Design the top and front cover of a thermocycler. From the body's centre, x runs rearward, y left; z is height. The top lies at z 113. The body spans x ±117.5 between side skins at y ±82; its floor ends at z 8.

Passing through the top:
- tray: x -56.3 to 51.8, y ±71.3, with a finger notch to x -63.8, from y ±46.5 at its root to ±41 at its front; corners rounded 6 mm; it seals underneath
- lid hooks, 3 mm thick, at (-71, -53.5) and (-71, 49.5), swinging about x 104.5, z 130; with their barbs they span y -56 to -48.5 and 47 to 54.5, and they reach down to z 102.5
- hinge ears: x 97 to 110, y ±76 to ±82; a 3.5 mm fillet spreads their feet forward to x 93.5 at the sheet's underside; the sheet is lowered over their round heads, x 93.5 to 115.5
- lever tails, 3 mm thick and 5 mm long, at (109, ±63.6), tipping rearward by up to 4° about x 72, z 94
- light bar, 6 x 96 mm, at (-97, 0); 12 mm button at (-97, -65)
- 18 mm grommet at (90.5, 31)

The hinge housing stands on x 76 to 125.5, y ±56, with M4 screws at x 82 and 121.3, y ±52, and at (109, 33.8). M3 threads: sides (-65.5, ±77), (74, ±77), (84, 77); latch (-71, ±38); hinge base (68, ±30.5), (84, -68).

The latch pushes up with 75 N beside the hooks. Spills, bleach. 1,000 yearly.

Top and front are one sheet, so no joint runs along the front edge where spills would enter. It is 2.5 mm aluminium 5052-H32, laser-cut, bent once and powder coated. The inside radius of 2.5 mm, one thickness, suits this alloy. The front ends 0.3 mm above the floor, and the sheet is 163.6 mm wide, 0.2 mm clear of each side skin.

The tray's opening follows its outline with 0.3 mm to spare, leaving strips about 10 mm wide at the sides. The hook openings are 8.6 mm long for hooks 3 mm thick, because the hooks swing in on an arc.

The latch's 75 N pushes the sheet upward, so two of the side screws stand at x = -65.5, within 30 mm of the hooks. All screws that hold the deck down are countersunk, which leaves the top easy to wipe.

At the rear a tongue 112 mm wide reaches 8 mm past the body. Without it, the housing's rear screws at x = 121.3 would have no sheet to clamp.

CAD program (build123d, mm):

```python
"""Deck."""

from collections import namedtuple
from math import radians, tan
from build123d import *

RIGHT, LEFT = -1, 1
SIDES = (RIGHT, LEFT)
SHEET = 2.5
PITCH = {3: 0.5, 4: 0.7, 5: 0.8, 6: 1}
CLEAR = {3: 3.4, 4: 4.5}
FRONT = -117.5
REAR = 117.5
BOTTOM = 5
TOP = 113
FLOOR_TOP = BOTTOM + 3
UNDER_DECK = TOP - SHEET
SKIN_Y = 82
EAR_Y = 76
PANEL_Y = SKIN_Y - 0.2
LIGHT_X = -97
LIGHT = (6, 96)
BUTTON_Y = -65
RECESS_X, RECESS_Y, NOTCH = (-56.3, 51.8), 71.3, (-63.8, 41, 46.5)  # clears an SBS plate, 127.76 x 85.48
RECESS_R = 6
HINGE_X = 104.5
HOUSING_X = (76, 125.5)
HOUSING_Y = 56
SPRING_STOP_AT = (HINGE_X + 4.5, 33.8)  # an M4 screw passes up through the sheet here, and keeps the lid's spring in place
LEVER_Y = 63.6
TAIL_X = 109
HOOK_X = -71
SLOT_Y = 51.5
Bore = namedtuple("Bore", "at way d depth tap sink ream", defaults=(False, 0, False))
UP = (0, 0, 1)
DOWN = (0, 0, -1)


def sunk(at, way, size, depth):
    """Clearance hole with the seat of an ISO 10642 head."""
    return Bore(at, way, CLEAR[size], depth, sink=2.24 * size)


DECK_SIDE_SCREWS = [(x, s * 77) for x in (-65.5, 74) for s in SIDES] + [(84, 77)]
DECK_BEAM_SCREWS = [(HOOK_X, s * 38) for s in SIDES]
DECK_BASE_SCREWS = [(68, -30.5), (68, 30.5), (84, -68)]
HOUSING_SCREWS = [(x, s * 52) for x in (82, 121.3) for s in SIDES]
HARNESS_D = 18
HARNESS_AT = (90.5, 31)
DECK_HOLES = [sunk((*p, TOP), DOWN, 3, 4) for p in DECK_SIDE_SCREWS + DECK_BEAM_SCREWS + DECK_BASE_SCREWS]
CUT, BASE = Mode.SUBTRACT, (Align.CENTER, Align.CENTER, Align.MIN)


def both(half, middle=0):
    return middle - half, middle + half


def rect(u, v, r=0, mode=Mode.ADD):
    """A rectangle between limits, in the current sketch."""
    with Locations((sum(u) / 2, sum(v) / 2)):
        size = abs(u[1] - u[0]), abs(v[1] - v[0])
        RectangleRounded(*size, r, mode=mode) if r else Rectangle(*size, mode=mode)


def round_off(r, *corners):
    fillet([vertices().sort_by_distance((*c, 0))[0] for c in corners], r)


def slab(x, y, z, r=0, mode=Mode.ADD, draft=0):
    """A box between limits, with rounded upright corners; it narrows from z[0] to z[1] by the draft."""
    with BuildSketch(Plane.XY.offset(z[0])) as plan:
        rect(x, y, r)
    extrude(plan.sketch, z[1] - z[0], taper=draft, mode=mode)


def rod(d, length, at=(0, 0, 0), way=UP, mode=Mode.ADD, draft=0):
    with Locations(Plane(at, z_dir=way)):
        Cone(d / 2, d / 2 - length * tan(radians(draft)), length, align=BASE, mode=mode) if draft else Cylinder(d / 2, length, align=BASE, mode=mode)


def drill(holes):
    for h in holes:
        rod(h.d, h.depth, h.at, h.way, CUT)
        if h.tap:
            rod(h.d - PITCH[h.d], h.depth + 1.6 * PITCH[h.d], h.at, h.way, CUT)
        if h.sink:
            rod(h.sink, (h.sink - h.d) / 2, h.at, h.way, CUT, draft=45)


def bent(plane, corner, legs, t, width):
    """Sheet bent once, inside radius t: its section on the plane, from the outer corner to both legs' ends."""
    inner = [c + t * (1 if e > c else -1) for c, e in zip(corner, legs)]
    with BuildSketch(plane) as section:
        rect((corner[0], legs[0]), (corner[1], inner[1]))
        rect((corner[0], inner[0]), (corner[1], legs[1]))
        round_off(2 * t, corner)
        round_off(t, inner)
    extrude(section.sketch, width / 2, both=True)


def recess_corners():
    half = [(RECESS_X[1], RECESS_Y), (RECESS_X[0], RECESS_Y), (RECESS_X[0], NOTCH[2]), NOTCH[:2]]
    return half + [(x, -y) for x, y in reversed(half)]


def recess(grow, z):
    """Plan of the recess round the block, with the finger notch at its front."""
    with BuildSketch() as plan:
        Polygon(*recess_corners(), align=None)
        fillet(vertices(), RECESS_R)
        if grow:
            offset(amount=grow)
    return Pos(0, 0, z) * plan.sketch


with BuildPart() as p:
    bent(Plane.XZ, (FRONT, TOP), (REAR, FLOOR_TOP + 0.3), SHEET, 2 * PANEL_Y)
    slab((REAR, HOUSING_X[1]), both(HOUSING_Y), (UNDER_DECK, TOP))
    with BuildSketch(Plane.XY.offset(TOP)):
        add(recess(0.3, 0))
        for s in SIDES:
            rect(both(4.3, HOOK_X), both(5.5, s * SLOT_Y))
            rect(both(4, TAIL_X + 0.5), both(2.3, s * LEVER_Y), 1)
            rect((93, REAR), (s * (EAR_Y - 0.3), s * SKIN_Y))
        with Locations((LIGHT_X, 0)):
            SlotOverall(LIGHT[1] + 0.4, LIGHT[0] + 0.4, rotation=90)
        with Locations((LIGHT_X, BUTTON_Y)):
            Circle(6.1)
        with Locations(HARNESS_AT):
            Circle(HARNESS_D / 2)
        with Locations(*HOUSING_SCREWS, SPRING_STOP_AT):
            Circle(CLEAR[4] / 2)
    extrude(amount=-SHEET, mode=CUT)
    drill(DECK_HOLES)

result = p.part
```
